This piece joins the last gearbox of a handling robot to an aluminium tool ring. The gearbox's output is 132 mm across, may be gripped over 3 mm, and has six M10 threads on a 104 mm circle and a round 6 mm clocking hole between two of them. The ring's mounting face stands 20 mm in front of the output; it has a 160 mm recess 3 mm deep, whose floor is that face, six M12 screws on a 72 mm circle, and two 10 mm dowel positions on a 124 mm circle, opposite each other and in line with two of the screws: a round hole, and a slot that points at it. Seen from the front, the round hole lies 60° anticlockwise from the gearbox's clocking hole. A load of 220 kg hangs up to 312 mm from the output face, and the drive twists with up to 1,500 N m. The ring is taken off for repairs, so its screws must be reached from the front. Make 300 a year.

The load bends the joint with 2,158 × 0.312 = 673 N m, but the twist is the harder case. Six M10 of class 12.9 at 47 kN and a friction of 0.12 hold 0.12 × 47 × 6 × 0.052 = 1.8 kN m, against 1.5 at peak. The M12 circle holds about the same, and its dowels add a margin.

C45 gives strong threads in a 20 mm plate. It is turned from round bar and bored to 36 mm, then drilled on the mill.

The M10 heads are sunk 11 mm, so the ring sits flat over them. The two circles are staggered by 30°, which leaves metal between counterbores and threads. The M12 threads run right through.

The rear rim grips the output over 3 mm. A diamond pin enters the gearbox's round hole, so only the pilot centres it. The outside has 0.15 mm of play in the ring's recess and doesn't centre it; the two dowels, which stand out 10 mm and enter the ring first, lead it on and place it.

CAD program (OpenSCAD, mm):

```openscad
// Tool flange. z = 0 is the gearbox's output face, and z points to the ring; the gearbox, whose own sizes are listed with its z the other way, lies below.

$fn = 96;
eps = 0.5;

LEAD = 0.8;  // lead-in of pilots and seats
PILOT = 3;  // depth of a pilot recess
WIDE_PLAY = 0.15;
THREAD = 12;
CLEARANCE = 11;
COUNTERBORE = 18;
POINT = 0.3;  // a drill's point, as a part of its diameter

// Dowels: diameter and depth set
DOWEL_D = 10;
DOWEL_SET = 14;
SMALL_DIAMOND_D = 6;
SMALL_DIAMOND_SET = 9;

// The gearbox's output
OUTPUT_D = 132;
OUTPUT_PCD = 104;
OUTPUT_COUNT = 6;

FLANGE_D = 160;
FLANGE_THICK = 20;
FLANGE_BORE = 36;
FLANGE_SINK = 11;
OUTLET_PCD = 72;
OUTLET_DOWEL_PCD = 124;

module circle_of(pcd, count, start = 0) {
    for (k = [0 : count - 1])
        rotate(start + 360 * k / count)
            translate([pcd / 2, 0, 0])
                children();
}

// The dowel is pressed in here.
module dowel_seat(d, set) {
    r = d / 2;
    depth = set + 1;
    rotate_extrude()
        polygon([
            [0, -depth - POINT * d],
            [r, -depth],
            [r, -LEAD],
            [r + LEAD + eps, eps],
            [0, eps]
        ]);
}

// Counterbored hole through a plate whose top is at z = 0.
module sunk(depth, thick) {
    translate([0, 0, -depth])
        cylinder(d = COUNTERBORE, h = depth + eps);
    translate([0, 0, -thick - eps])
        cylinder(d = CLEARANCE, h = thick + 2 * eps);
}

module turned() {
    r = (FLANGE_D - WIDE_PLAY) / 2;
    pilot_r = OUTPUT_D / 2;
    bore_r = FLANGE_BORE / 2;
    rotate_extrude($fn = 288)
        polygon([
            // outside
            [r - 1, -PILOT],
            [r, -PILOT + 1],
            [r, FLANGE_THICK - LEAD],
            [r - LEAD, FLANGE_THICK],
            // inside
            [bore_r + 1, FLANGE_THICK],
            [bore_r, FLANGE_THICK - 1],
            [bore_r, 0],
            [pilot_r, 0],
            [pilot_r, -PILOT + LEAD],
            [pilot_r + LEAD, -PILOT]
        ]);
}

difference() {
    turned();

    translate([0, 0, FLANGE_THICK]) {
        circle_of(OUTPUT_PCD, OUTPUT_COUNT)
            sunk(FLANGE_SINK, FLANGE_THICK);

        circle_of(OUTLET_PCD, 6, 30)
            translate([0, 0, -FLANGE_THICK - eps])
                cylinder(d = THREAD, h = FLANGE_THICK + 2 * eps);

        circle_of(OUTLET_DOWEL_PCD, 2, 30)
            dowel_seat(DOWEL_D, DOWEL_SET);
    }

    // Between the first two screws
    rotate([180, 0, 0])
        rotate(180 / OUTPUT_COUNT)
            translate([OUTPUT_PCD / 2, 0, 0])
                dowel_seat(SMALL_DIAMOND_D, SMALL_DIAMOND_SET);
}
```
